Riders board a shuttle over a steel step bar along its side. The bar needs a clean, smooth cover that people can tread on.

Datum: the frame sill's outer face, the bar's top and the bar's middle.
- The bar is 60 mm wide, 40 mm high and 1,960 mm long, and lies against the sill.
- Screws enter it 51 mm out, at the middle and 900 mm each way.
- A rubber tread, 42 mm wide and 1,910 mm long, is glued on top.
- The cover hides the bar's front and underside edge, and runs in to the sill within 1,200 mm of the middle. The sill itself ends at 1,134 mm.
- It stays within 110 mm of the sill.
- A 75 kg rider steps on it.
- Temperatures go 40 K either side of assembly.
- 200 a year; one shape should fit both sides.

A cover about 2.3 m long at 200 a year is work for vacuum forming. I use 3 mm ABS, which lies directly on the steel bar, so the bar carries the foot and the plastic only spreads it. The outer lip, about 23 mm wide, is unsupported, and the tapered ends run on beyond the bar.

The lip slopes away from the sole, but the ends can't bear a rider by themselves. The skirt stiffens their outer edge, but the edge along the sill hangs free. With 736 N set 20 mm in from the flat top's outer edge, a 100 mm length of the sheet is bent to 736 x 20 x 6 / (100 x 3²) = 98 MPa, and ABS yields at about 40. Even if the bar's end takes half, 49 MPa is left. So I ask the frame's designer for a 5 mm steel plate under each end, welded to the sill and the bar's end from below, where no bead lifts the cover. It is 55 mm wide at the bar and tapers to nothing 90 mm on; its top stands 1.5 mm above the bar's, to meet the raised end cap. It stops at most 12 mm short of the flat top's outer edge, so the same load lies on steel, up to 40 mm from the sill. Even if the sill alone holds the plate, a 50 mm length of it is bent to 736 x 40 x 6 / (50 x 5²) = 141 MPa, and mild steel yields at 235. The weld must be as thick as the plate for that, so the plate's welded edges are bevelled underneath: a plain bead, 3.5 mm through, would be bent to 736 x 40 x 6 / (50 x 3.5²) = 288 MPa. No cover may be fitted before its plates are on the frame.

The section reaches 87 mm out and hangs to 64 mm below the bar's top. Its walls spread toward the foot, so it lifts off the mould. The taper's run in STEP is 205 mm, which puts the tips 1,129 mm from the middle, on the sill. A run of 260 mm would put them at 1,163 mm, 29 mm past the sill's end. Raised end caps, 1.5 mm high, are formed in the same sheet and bound the tread.

Heat decides the fixing. Over 900 mm, ABS moves against steel by 900 x 78 x 10⁻⁶ x 40 = 2.8 mm. The middle hole is a plain 5.5 mm and fixes the cover. The end holes are 14 mm slots, in which a 7 mm shoulder washer can move 3.5 mm each way.

The shape is symmetrical about its middle, so turning it half round makes the other side.

CAD program (build123d, mm):

```python
"""Step cover. x runs outward from the vehicle's centre line, with the sill's outer face at 617; y runs along the bar from its middle; z runs up from the ground, with the bar's top at 259."""

import functools
import math
from build123d import *

SKIN, BOND = 3, 0.1  # wall of the vacuum-formed panels, and the glue line at their trimmed edges
CUT, KEEP = Mode.SUBTRACT, Mode.INTERSECT
FAR = 5000
DOWN = (0, 0, -1)
PASS = 5.5
SHOULDER_D = 7


def block(x0, x1, y0, y1, z0, z1):
    """A box between limits."""
    return Solid.make_box(abs(x1 - x0), abs(y1 - y0), abs(z1 - z0), Plane((min(x0, x1), min(y0, y1), min(z0, z1))))


def rod(d, a, b):
    """A cylinder from point a to point b."""
    way = Vector(b) - Vector(a)
    return Solid.make_cylinder(d / 2, way.length, Plane(a, z_dir=way))


def oblong(x0, x1, y0, y1, r=0):
    """The corners of a rectangle, for outline()."""
    return [(x0, y0, r), (x1, y0, r), (x1, y1, r), (x0, y1, r)]


def sliding_slot(length):
    """A slot for a shoulder washer, along the second axis."""
    half = SHOULDER_D / 2 + 0.25
    return oblong(-half, half, -length / 2, length / 2, SHOULDER_D / 2)


def rim(points, inset=0):
    """The edges of a closed figure through corners (u, v) or (u, v, radius), moved inward by inset."""
    spots = [Vector(p[0], p[1]) for p in points]
    sense = math.copysign(1, sum(a.cross(b).Z for a, b in zip(spots, spots[1:] + spots[:1])))
    turns = []
    for k, p in enumerate(spots):
        a, b = (p - spots[k - 1]).normalized(), (spots[(k + 1) % len(spots)] - p).normalized()
        angle = math.atan2(a.cross(b).Z, a.dot(b))
        p += Vector(-a.Y - b.Y, a.X + b.X) * (sense * inset / (1 + a.dot(b)))
        r = points[k][2] - math.copysign(1, angle * sense) * inset if len(points[k]) > 2 and points[k][2] else 0
        run = r * math.tan(abs(angle) / 2)
        turns.append((p - a * run, p + (b - a).normalized() * (r / math.cos(angle / 2) - r), p + b * run) if r else (p,))
    edges = []
    for here, there in zip(turns, turns[1:] + turns[:1]):
        if len(here) == 3:
            edges.append(Edge.make_three_point_arc(*here))
        if (there[0] - here[-1]).length > 1e-6:
            edges.append(Edge.make_line(here[-1], there[0]))
    return edges


def outline(points, inset=0):
    return Wire(rim(points, inset))


def prism(points, axis, a, b, inset=0):
    """An outline drawn square to an axis (x: y, z; y: x, z; z: x, y) and extruded from a to b."""
    plane = {"x": Plane.YZ.offset(a), "y": Plane.XZ.offset(-a), "z": Plane.XY.offset(a)}[axis]
    return Solid.extrude(plane * Face(outline(points, inset)), Vector(*((b - a) * (axis == name) for name in "xyz")))


def boss(points, shoulder, plane=Plane.XY, wall=0):
    """A raised outline with a flat top. Its shoulder (inset, height, radius) runs all round; with wall, the room inside a skin that thick."""
    (inset, top, _), foot = shoulder[-1], shoulder[0][1]
    profile = rim([*shoulder, (inset + 500, top), (inset + 500, foot)], wall)[:-3]
    faces = [Pos(Z=p.Y) * Face(outline(points, p.X)) for p in (profile[0] @ 0, profile[-1] @ 1)]
    for edge, inner in zip(rim(points), rim(points, 0.1)):
        inward = (inner @ 0 - edge @ 0).normalized()
        for line in (Plane(edge @ 0, inward, inward.cross(Vector(0, 0, 1))) * e for e in profile):
            if edge.geom_type == GeomType.LINE:
                faces.append(Face.extrude(line, edge @ 1 - edge @ 0))
            else:
                faces.append(Face.revolve(line, math.degrees(edge.length / edge.radius), Axis(edge.arc_center, (edge % 0).cross(edge % 0.5))))
    return Solid(Shell([plane * face for face in faces])).fix()


def bore(d, at, way, depth):
    """A drilled hole from its mouth."""
    return rod(d, at, Vector(at) + Vector(way) * depth)


def formed(shape, trim, *cuts):
    """A vacuum-formed panel: the skin of shape(wall) inside trim, less what is routed or drilled out."""
    box = trim.bounding_box()
    with BuildPart() as part:
        add(shape(0))
        with Locations(box.center()):
            Box(*(size - 2 * BOND for size in box.size), mode=KEEP)
        add(shape(SKIN), mode=CUT)
        for cut in cuts:
            add(cut, mode=CUT)
    return part.part


STEP_IN = 617
STEP_OUT = 700
STEP_TOP = 262
STEP_HALF = 1000
STEP = [(560, -STEP_HALF - 205, 40), (STEP_OUT, -STEP_HALF, 80), (STEP_OUT, STEP_HALF, 80), (560, STEP_HALF + 205, 40), (480, STEP_HALF + 205, 40), (480, -STEP_HALF - 205, 40)]  # the tips end on the sill; each end needs a steel plate on the frame
STEP_SCREWS, STEP_SLOT = [(668, y) for y in (-900, 0, 900)], 14  # the middle screw fixes the cover; its ends slide 3 each way with the heat
STEP_SECTION = [(-4, 175), (-2, 211, 5), (1.5, 216, 3), (3, STEP_TOP - 12, 8), (20, STEP_TOP, 8)]
STEP_TRIM = block(STEP_IN, FAR, -FAR, FAR, 195, FAR)
STEP_CAP = STEP_HALF - 55
CAP_RISE = 1.5


@functools.cache
def step_shape(wall):
    cap = boss([(STEP_OUT, STEP_CAP, 30), *STEP[2:5], (STEP[4][0], STEP_CAP, 30)], STEP_SECTION, wall=wall - CAP_RISE)
    return boss(STEP, STEP_SECTION, wall=wall).fuse(cap, cap.mirror(Plane.XZ))


def step_cuts():
    return [Pos(x, y) * prism(sliding_slot(STEP_SLOT), "z", 0, FAR) for x, y in STEP_SCREWS if y]


result = formed(step_shape, STEP_TRIM, *step_cuts(), bore(PASS, (*STEP_SCREWS[1], STEP_TOP), DOWN, SKIN))
```
